Six pivots in a robot's linkage each turn on a pair of 30208 tapered roller bearings in one 80 mm bore. I need the piece that sits between the two inner rings and sets the preload.

From the middle of the bore, the rings' facing ends lie at ±24.25 mm nominally. They may be touched out to 49 mm diameter. Real bearings vary, and the pair should end up with 0.03 mm of preload. Circlips occupy the bore from ±20 mm outward. Grease comes in through a 6 mm hole at the middle.

A 40 mm pin is pushed through last, blind, with the bore lying level. End caps then clamp the whole stack with up to 38 kN. Yearly need: 720.

The preload depends on the length under clamp, so this is a plain turned sleeve, faced to the gap gauged between its own bearings' inner rings without play, less 0.03 mm for the preload, plus what the clamp takes up. On a wall section of 528 mm², 38 kN shortens it by 38,000 × 48.5 / (210,000 × 528) = 0.017 mm, over half the preload. Add that much at full clamp, which leaves the sleeve 0.013 mm shorter than the gauged gap, and proportionally less where the caps clamp more lightly. It is 48.5 mm long as drawn.

Turned from C45 tube to 48 mm outside and 40.4 mm bore, it stays inside the 49 mm limit and leaves room for the pin. With the bore's chamfer, each end face has about 463 mm², so 38 kN presses it with 82 MPa.

A bare sleeve would drop several millimetres out of line and block the pin. A collar of 79 mm in the middle holds it within half a millimetre of centre, and the chamfered bore leads the pin in.

The collar is only 4 mm wide. The 6 mm grease hole above it is open on both sides, so both bearings are fed. It cannot pass a circlip, so the spacer goes in before them.

The model, in build123d:

```python
"""Cone spacer."""

from functools import cache
from build123d import *

LEAD_IN = 0.5
PIN_D = 40
TAPER = (40, 80, 19.75)
CONE_W = 18
BOSS_L = 99
BOSS_BORE = 27
CONE_Y = BOSS_L / 2 - BOSS_BORE + TAPER[2]  # a cone's outer face
CONE_SPACER, SPACER_COLLAR = (48, 2 * (CONE_Y - CONE_W)), (79, 4)


def outline(points, corner=0):
    with BuildSketch() as sketch:
        Polygon(*[(p[0], p[1]) if isinstance(p, tuple) else (p.X, p.Y) for p in points], align=None)
        if corner:
            fillet(sketch.vertices(), corner)
    face = sketch.face()
    return face if face.normal_at().Z > 0 else -face


def half_section(*points):
    """The (radius, z) outline of a turned piece."""
    return Plane.XZ * outline(points)


@cache
def make_cone_spacer():
    """Faced to suit its pair of bearings, for 0.03 of preload, and takes the clamp of the pin's caps. Its collar keeps it in line for the pin."""
    bore, (r, end), (collar, half) = PIN_D / 2 + 0.2, (v / 2 for v in CONE_SPACER), (v / 2 for v in SPACER_COLLAR)
    side = [(collar, half), (r, half), (r, end), (bore + LEAD_IN, end), (bore, end - LEAD_IN)]
    with BuildPart() as part:
        revolve(half_section(*side, *[(x, -z) for x, z in reversed(side)]), Axis.Z)
    return part.part


result = make_cone_spacer()
```
